- Squeezes a slit hub onto a motor shaft so that torque passes by friction alone.
- Datum: main axis and the hub's motor-side end.
- Hub end: 16.98 mm outside for 9 mm, up to a 20 mm shoulder, 14 mm bore, slit 1 mm wide through both walls, giving two jaws.
- Shaft: 14 h6, plain, degreased.
- Torque to hold: 37 N m in an emergency stop.
- Keys enter from two opposite sides, along parallel lines 13 mm either side of the axis.
- The hub has a 2.2 mm hole in one jaw, 4.5 mm from its end, for a part that keeps collar and slit in line.
- Room: a 50 mm pocket, 10 mm long.
- It spins at up to 3,000 rpm, so it should be balanced.
- 1,500 a year.

The key lines suggest two screws pointing opposite ways, which also balances the heads. They are M5, class 12.9. At 10 N m each pulls about 11 kN, and the pair holds 4/π x 2 x 22 kN x 7 mm x 0.15 = 59 N m on a dry shaft. Oil cuts that to about 39, hence the degreased shaft.

For both screws to squeeze, the ring must give on both sides. A 1.5 mm slit opens one side fully and leaves a 1.5 mm hinge at the other rim, so the collar stays one piece.

The threads are cut in the collar itself, with about 10 mm engaged, which asks for a strong steel: 42CrMo4, turned to 38 x 9 mm and slit last. Steps open to the rim seat the heads 9 mm from the slit's plane, and these sweep less than 45 mm in the 50 mm pocket. A 2 mm cross hole takes a spring pin that reaches into the jaw.

The model, in CadQuery:

```python
"""Clamp collar. The origin is on the main axis at mid-width, 4.5 mm from the hub's motor-side end; +z points away from the motor."""

import cadquery as cq

EDGE = 0.3  # broken edge
LEAD_IN = 0.5  # chamfer of a bore or shaft end that takes another piece
CLEARANCE = {3: 3.4, 4: 4.5, 5: 5.5}  # ISO 273, medium
CAP_HEAD = {3: 5.5, 5: 8.5}
COLLAR_PIN_D = 2
COLLAR_OD = 38
COLLAR_BORE = 17
COLLAR_W = 9
COLLAR_SLIT_W, COLLAR_WEB = 1.5, 1.5
CLAMP_OFFSET = 13  # from the axis to the clamp screws and their access holes
CLAMP_SCREW, CLAMP_SEAT = 5, 9  # tightened to 10 N m, the two hold 60 N m on a dry shaft and 40 on an oily one
CLAMP_STEP_R = 1  # in the corner beside a screw's head
CLAMP_STEP_FROM = CLAMP_OFFSET - CAP_HEAD[CLAMP_SCREW] / 2 - CLAMP_STEP_R

collar = (
    cq.Workplane("XY", origin=(0, 0, -COLLAR_W / 2))
    .circle(COLLAR_OD / 2)
    .circle(COLLAR_BORE / 2)
    .extrude(COLLAR_W)
)
collar = collar.edges("%CIRCLE").edges(cq.selectors.RadiusNthSelector(-1)).chamfer(EDGE)
collar = collar.faces(">Z").edges(cq.selectors.RadiusNthSelector(0)).chamfer(LEAD_IN)
collar = collar.faces("<Z").edges(cq.selectors.RadiusNthSelector(0)).chamfer(EDGE)

# The slit opens one side and leaves a thin hinge on the other, so that both screws squeeze
slit = cq.Workplane("XY").box(COLLAR_SLIT_W, COLLAR_OD, 2 * COLLAR_W).translate((0, -COLLAR_WEB, 0))
collar = collar.cut(slit)

for side in (-1, 1):
    # the step for the head is open to the rim
    step = (
        cq.Workplane("XY")
        .box(COLLAR_OD / 2, COLLAR_OD / 2, 2 * COLLAR_W)
        .edges("|Z")
        .fillet(CLAMP_STEP_R)
        .translate((side * (CLAMP_SEAT + COLLAR_OD / 4), side * (CLAMP_STEP_FROM + COLLAR_OD / 4), 0))
    )
    seat = cq.Plane(origin=(side * CLAMP_SEAT, side * CLAMP_OFFSET, 0), xDir=(0, 1, 0), normal=(side, 0, 0))
    collar = (
        collar.cut(step)
        .copyWorkplane(cq.Workplane(seat))
        .cboreHole(CLAMP_SCREW, CLEARANCE[CLAMP_SCREW], CLAMP_SEAT, COLLAR_OD)
    )

collar = collar.copyWorkplane(cq.Workplane("YZ", origin=(COLLAR_OD / 2, 0, 0))).hole(COLLAR_PIN_D, COLLAR_OD / 2)

result = collar
```
